Heat leaving the back of a hotplate's heater has to be held off a tray below it. The tray is 143.8 mm square inside, with 15.4 mm radii in its upright corners and 3 mm radii round its floor, and a steel plate near 400 °C lies 8.3 mm above that floor, pressed upward by springs that must stay free. From the middle, eight fastener stacks stand at (±52, ±52), (0, ±52) and (±24, 0), with washers 16 mm across and disc springs 20 mm across whose rims dip to 7.8 mm above the floor; sensor bosses 9 mm across are at (44, 0) and (42, 15), and a ceramic block with fully round ends, 26 x 11 mm with its length along y, at (-58, 0). Plan for 20,000 a year.

Ceramic fibre board bears 400 °C and can be routed to shape, with no mould.

I fill the height almost fully: 8 mm of board under a plate at 8.3 mm. The 0.3 mm left over keeps the board from propping the plate, so the springs alone decide its force.

The outline is 136 mm square with 10 mm corners. That leaves 3.9 mm to the tray's walls and 3.3 mm in its corners, enough to lie flat inside the 3 mm floor radius.

Eight holes of 20 mm take the fastener stacks. They clear the washers by 2 mm all round and fit the disc springs size for size over the top 0.2 mm, where the soft board gives way. The sensor bosses get 11.5 mm holes, and the ceramic block an oblong window of 27.5 x 12.5 mm. The thinnest web, between the two sensor holes, is 3.6 mm.

CAD program (OpenSCAD, mm):

```openscad
// Thermal pad.

$fn = 96;

POST = 52;
POSTS = [for (sx = [-1, 1], sy = [-1, 1]) [sx * POST, sy * POST]];
EARTH = [0, POST];
CLAMP_SCREWS = [[0, -POST], [-24, 0], [24, 0]];
SENSORS = [[44, 0], [42, 15]];
TERMINAL = [-58, 0];
STUDS = concat(POSTS, [EARTH]);
CLAMPS = concat(STUDS, CLAMP_SCREWS);  // at each a disc spring presses the steel plate upward
DISC_D = 20;
MICA_W = 136;
MICA_R = 10;
BOSS_CLEAR = 11.5;
PAD_T = 8;
BUSH_HEAD = [26, 11];
BUSH_WINDOW = [for (v = BUSH_HEAD) v + 1.5];

module holes(points, d) {
    for (p = points)
        translate(p) circle(d = d);
}

// Oblong hole, its length along y
module slot(length, width) {
    hull()
        for (s = [-1, 1])
            translate([0, s * (length - width) / 2]) circle(d = width);
}

module stack_sheet(thickness) {
    linear_extrude(height = thickness)
        difference() {
            offset(r = MICA_R) square(MICA_W - 2 * MICA_R, center = true);
            children();
        }
}

stack_sheet(PAD_T) {
    holes(SENSORS, BOSS_CLEAR);
    translate(TERMINAL) slot(BUSH_WINDOW[0], BUSH_WINDOW[1]);
    holes(CLAMPS, DISC_D);
}
```
